- Inside a robot's base, a cable bundle rises on the vertical axis into a turning tube. This part holds the bundle still below the tube, so that the twist stays above it.
- Datum: the axis, at the underside of the drive case above; X forward, Y left, Z up; mm.
- Fixing: two M4 threads in that underside, at (−72, −21) and (−56, −21).
- Bundle: 20 along X, 14 along Y, centred on the axis, with a row of four 3 mm earth leads on its left face, out to Y 10; to be held at Z −62 by a cable tie 4.8 wide.
- A motor fills the space ahead of X 20. The tube's mouth ends at Z −7.
- Load: the twist of ±170° turns, and a 50 N tug in any direction.
- Dry, up to 65 °C. 500 a year.

The bundle hangs in open space beside the motor, while the threads lie well behind it. One bent strip bridges that: a foot under the case, a leg 32 mm wide going down, and an arm 18 mm wide running forward beside the bundle.

It is laser cut from 3.04 mm DC01, rounded to 0.5 mm along both edges of its outline and slot, bent once with an inner radius equal to the thickness, and zinc plated.

The arm ends at X 10, level with the bundle and 10 mm short of the motor. The tie goes round that end and through a 4 × 6.8 mm slot behind the bundle, so it cannot slip along the arm.

A sideways tug is the worst case: 50 N × 48 mm on the arm's 18 × 3.04² / 6 = 27.7 mm³ gives 87 MPa, which mild sheet bears without setting.

The edges are rounded because the bundle rubs on the arm's upper one, 9 mm above the tie, whenever it twists; left square from the laser, that edge would cut into the leads' jackets. The rounding takes 1% off the arm's section, and the stress stays at 87 MPa.

The model, in CadQuery:

```python
"""Harness bracket."""

import cadquery as cq

PLATE = 3.04
CLEAR = {3: 3.4, 4: 4.5, 5: 5.5, 6: 6.6, 8: 9, 10: 11}
GEAR_CASE_LOW = 137
TIE_Z, TIE_BAND, BUNDLE = 75, (4.8, 1.2), (20, 14)  # TIE_Z and GEAR_CASE_LOW (the drive case's underside) are heights above the base's underside; the bundle is tied fast well under the turning tube, and twists above the tie
RELIEF_BACK, RELIEF_FOOT, RELIEF_ARM, RELIEF_SCREWS = (-80, -48), 22, 18, [(-72, -21), (-56, -21)]
EDGE_ROUND = 0.5  # the bundle rubs on the arm's upper edge as it twists


def angle_bracket(span, leg, foot):
    """A leg in the XY plane, and a foot under y = 0 that turns toward +Z."""
    back, ahead = span
    bend = (
        cq.Workplane("XZ", origin=(0, -2 * PLATE, 0))
        .polyline([(back, 0), (ahead, 0), (ahead, PLATE), (back, PLATE)])
        .close()
        .revolve(90, (0, 2 * PLATE), (1, 2 * PLATE))
    )
    # The edges of the leg's two faces; the rounding runs on from them round the bend and the foot
    return (
        leg.union(bend)
        .union(foot)
        .edges("not |Z")
        .filter(lambda edge: edge.Center().y < -3 * PLATE)
        .fillet(EDGE_ROUND)
    )


def bracket_foot(span, long, screws):
    back, ahead = span
    return (
        cq.Workplane("XZ")
        .polyline([(back, 2 * PLATE), (ahead, 2 * PLATE), (ahead, long), (back, long)])
        .close()
        .pushPoints(screws)
        .circle(CLEAR[4] / 2)
        .extrude(PLATE)
        .edges("|Y and >Z")
        .fillet(3)
    )


def harness_bracket():
    """Drawn from the middle of its bundle's face: X forward, Y up from the gear case's underside, Z toward the robot's right."""
    (back, ahead), middle, top = RELIEF_BACK, TIE_Z - GEAR_CASE_LOW, -2 * PLATE
    low, high, end = middle - RELIEF_ARM / 2, middle + RELIEF_ARM / 2, BUNDLE[0] / 2
    slot = (
        cq.Workplane("XY", origin=(-end - 2, middle, 0))
        .rect(4, TIE_BAND[0] + 2)
        .extrude(PLATE)
        .edges("|Z")
        .fillet(1)
    )
    leg = (
        cq.Workplane("XY")
        .polyline([(back, top), (back, low), (end, low), (end, high), (ahead, high), (ahead, top)])
        .close()
        .extrude(PLATE)
        .edges("|Z and <X and <Y")
        .fillet(6)
        .edges("|Z and >X")
        .fillet(3)
        .edges(cq.selectors.NearestToPointSelector((ahead, high, PLATE / 2)))
        .fillet(3)
        .cut(slot)
    )
    return RELIEF_BACK, leg, bracket_foot(RELIEF_BACK, RELIEF_FOOT, [(u, -v - BUNDLE[1] / 2) for u, v in RELIEF_SCREWS])


result = angle_bracket(*harness_bracket())
```
